A floor scrubber's squeegee has two lips with suction between them. This is the front one: it must let the dirty water in, yet keep the air moving fast at the floor.

It lies on the front face of an aluminium bar, an arc of 2,050 radius whose ends point forward. The bar spans x=±300 and z=21 to 45 above the floor. The middle of its front face is at y=-196, with y forward from the drive axle. At each end the bar is 14 deep, and the rear lip lies on its rear face. The bar's front face has M4 threads at z=33, x=±70, ±172 and ±262. A steel strip 1.5 thick, z=17 to 44, presses the lip against the bar. The rear lip spans x=±335. Small wheels set the height so that the lips bend by about 3 mm.

Suction goes through a pipe of 28 mm bore. The lip rubs on wet floors with grit and detergent, and customers will buy spares. 300 a year for new machines.

Natural rubber resists wear and bends easily, so the lip is a 3 mm strip of it, cut on a steel-rule die. It is cut flat, since it bends readily to a 2,050 radius.

It spans 670, like the rear lip, and so stands 35 past each end of the bar. At 45 high it reaches from the bar's top to the floor, with 17 mm free below the clamping strip to bend.

Eight notches, 6 wide and 8 high at a pitch of 70, let the water in. Together they open 384 mm², less than the pipe's 616, to keep the air fast at the floor. But air also enters at the squeegee's open ends. There the lips stand 14 apart, and with 3 of bend the bar is 18 above the floor, so the two ends add 2 × 14 × 18 = 504 mm². The total of 888 is 1.4 times the pipe's, and the air at the floor has only 0.7 of its speed in the pipe. Before the squeegee is made, each end needs a block of soft foam rubber, 14 high, glued under the bar. At work the front lip trails back under the bar, by about √(21² − 18²) = 11 mm at the floor and 7 at the block's foot. So the block's front must slope back, from 14 deep at the bar to 7 at the foot, or it would keep the lip from bending. That leaves 4 mm over the floor for water. The two blocks fill 2 × 10.5 × 14 = 294 of the 504 mm², which leaves 384 + 210 = 594 mm² in all, just under the pipe's 616. This is to be tested.

The notches end 9 below the strip, which leaves a whole band of rubber above them.

Six 4.5 holes take the M4 screws. Holes and notches are symmetrical about the middle, so a worn lip can be turned back to front for a fresh edge.

CAD program (FreeCAD, mm):

```python
"""Front blade."""

import math

import FreeCAD as App
import Part
from FreeCAD import Vector

CLEAR = {3: 3.4, 4: 4.5, 5: 5.5, 6: 6.6, 8: 9}  # ISO 273 clearance holes

SQUEEGEE_Z = (21, 45)
BLADE_HALF = 335
FRONT_ARC = (-196, 2050)
FRONT_BLADE = 3
STUD_Z = 33
FRONT_SCREWS_X = (-262, -172, -70, 70, 172, 262)


def arc_spot(arc, x, off=0, z=STUD_Z):
    """A place on the bar's curved face, or off behind it; y points to the front."""
    y, radius = arc
    turn = App.Rotation(Vector(0, 0, 1), math.degrees(math.asin(x / radius)))
    return App.Placement(Vector(0, y + radius, z) + turn.multVec(Vector(0, -radius - off, 0)), turn)


def arc_strip(arc, offs, xs, zs):
    near, far = [[arc_spot(arc, x, off, zs[0]).Base for x in (xs[0], sum(xs) / 2, xs[1])] for off in offs]
    outline = Part.Wire([
        Part.Arc(*far).toShape(),
        Part.LineSegment(far[2], near[2]).toShape(),
        Part.Arc(*reversed(near)).toShape(),
        Part.LineSegment(near[0], far[0]).toShape(),
    ])
    return Part.Face(outline).extrude(Vector(0, 0, zs[1] - zs[0]))


FRONT_STUDS = [arc_spot(FRONT_ARC, x) for x in FRONT_SCREWS_X]

blade = arc_strip(FRONT_ARC, (-FRONT_BLADE, 0), (-BLADE_HALF, BLADE_HALF), (0, SQUEEGEE_Z[1]))

hole = Part.makeCylinder(CLEAR[4] / 2, 7, Vector(0, -1, 0), Vector(0, 1, 0))
blade = blade.cut([hole.transformed(place.toMatrix()) for place in FRONT_STUDS])

notch = Part.makeBox(6, 10, 16, Vector(-3, -5, -8))
notches = [arc_spot(FRONT_ARC, x, 0, 0) for x in range(-245, 246, 70)]
blade = blade.cut([notch.transformed(place.toMatrix()) for place in notches])  # notches let the water in

result = blade
Part.show(result)
```
